Behind the altitude drive of a telescope mount, this part carries the controller board and keeps two bundles of leads off the belts. From the drive's output axis and the housing's rim, in mm, the board (120 x 80, four M3 holes on 111 x 71, on 10 mm pillars) is centred at (20, 66); the housing offers M5 holes in bosses at (−4, 113) and (70, 113) and a plain post at (58, 25), all level with the rim; a brace lies 5.1 below it at (−36, 62); and the bundles pass at (49, 8) and (66, 8). A cover leaves room to x ±82 and y 118. Plugs are pushed home by thumb, motor and drivers need air, and 50 are made a year.

A flat plate can reach every one of these points, so it is 4 mm PETG, 121 mm wide, printed on its top. The countersinks for the pillars' screws then face upward in the printer.

Two M5 screws hold the upper edge, and the post supports the lower right. The left side would bend when a plug is pushed in, so an 8 mm leg stands there over the brace. It ends 0.5 mm short. At rest the plate always seats on the housing, and the leg bears only under the thumb.

Two windows of 38 x 56 mm let air pass between motor and drivers. A tab at the lower edge reaches the two bundles, with a pair of slots at each for a cable tie.

CAD program (FreeCAD, mm):

```python
"""Electronics bracket. In the altitude reducer's frame, from the housing's rim."""

import FreeCAD as App
import Part
from FreeCAD import Vector

CENTRE = (0, 0)


def square_of(length, width, about=CENTRE):
    return [(about[0] + i * length / 2, about[1] + j * width / 2) for i in (-1, 1) for j in (-1, 1)]


END_FLOAT = 0.4  # over each stack on a bar, so that the brace never loads its bearings
PLAY = 0.3  # between printed pieces that slip together
M5_CLEAR = 5.5  # thread-forming screws for plastic
M3_CLEAR, M3_SINK = 3.4, 6.8
FRAME_L, AXIS_EDGE = 178, 56  # a housing's length, and its output axis from the near end
ALTITUDE_H = 99
WALL = 4
FAR_END = FRAME_L - AXIS_EDGE
BELT_TEETH = {1: 79, 2: 71, 3: 71, 4: 71, 5: 116}  # 237, 213 and 348 long
LEVEL_STEP = 14
LEVEL = {stage: 18 + LEVEL_STEP * (stage - 1) for stage in BELT_TEETH}  # the middle of each belt
PULLEY_FOOT, PULLEY_TOP = -3.5, 20.5  # a compound pulley's two bearing faces, from the middle of its large wheel
SHORT_SPACER = 2 * LEVEL_STEP - PULLEY_TOP + PULLEY_FOOT  # a turning wheel stays 1.5 from every pier and arm
BRACE_Z = LEVEL[4] + PULLEY_TOP + SHORT_SPACER + END_FLOAT
BRACE_T = 9
BRACE_TOP = BRACE_Z + BRACE_T
STAY_W = 10
TIE_W = 2.5
TIE_T = 1
CONTROLLER_L, CONTROLLER_W, CONTROLLER_AT = 120, 80, (20, 66)
CONTROLLER_HOLES = square_of(CONTROLLER_L - 9, CONTROLLER_W - 9)
BRACKET_T, BRACKET_FOOT, BRACKET_SCREWS = 4, 22, [(-4, 113), (70, 113)]
BRACKET_LEG = (-36, 62)
BRACKET_GAP = 0.5  # under that leg at rest, so that the bracket always seats on the housing
TIE_Y, TIE_XS = 8, (49, 66)  # on a tab of the bracket


def rounds(places, d, z0, z1):
    """Upright bosses, or holes to cut, from z0 to z1."""
    return [Part.makeCylinder(d / 2, z1 - z0, Vector(x, y, z0)) for x, y in places]


def block(x, y, length, width):
    """A box as thick as the bracket, centred on x, with its low side at y."""
    return Part.makeBox(length, width, BRACKET_T, Vector(x - length / 2, y, 0))


holes = [(CONTROLLER_AT[0] + x, CONTROLLER_AT[1] + y) for x, y in CONTROLLER_HOLES]

plate = block(CONTROLLER_AT[0], BRACKET_FOOT, CONTROLLER_L + 1, FAR_END - WALL - PLAY - BRACKET_FOOT)
# air for the motor and the drivers
plate = plate.cut([block(CONTROLLER_AT[0] + side * 24, CONTROLLER_AT[1] - 56 / 2, 38, 56) for side in (-1, 1)])
tab = block(sum(TIE_XS) / 2, TIE_Y - 6, TIE_XS[1] - TIE_XS[0] + 2 * STAY_W, BRACKET_FOOT)
plate = plate.fuse(tab).removeSplitter()
upright = [e for e in plate.Edges if e.BoundBox.ZLength > BRACKET_T / 2]
plate = plate.makeFillet(2, upright)

slots = [block(x + side * (STAY_W + TIE_T + 1) / 2, TIE_Y - (TIE_W + 1) / 2, TIE_T + 1, TIE_W + 1)
         for x in TIE_XS for side in (-1, 1)]
sinks = [Part.makeCone(M3_SINK / 2, M3_CLEAR / 2, (M3_SINK - M3_CLEAR) / 2, Vector(x, y, 0)) for x, y in holes]

bracket = plate.fuse(rounds([BRACKET_LEG], 8, BRACE_TOP + BRACKET_GAP - ALTITUDE_H, 0))
bracket = bracket.cut(slots)
bracket = bracket.cut(rounds(BRACKET_SCREWS, M5_CLEAR, 0, BRACKET_T))
bracket = bracket.cut(rounds(holes, M3_CLEAR, 0, BRACKET_T))
bracket = bracket.cut(sinks)

result = bracket.removeSplitter()
Part.show(result)
```
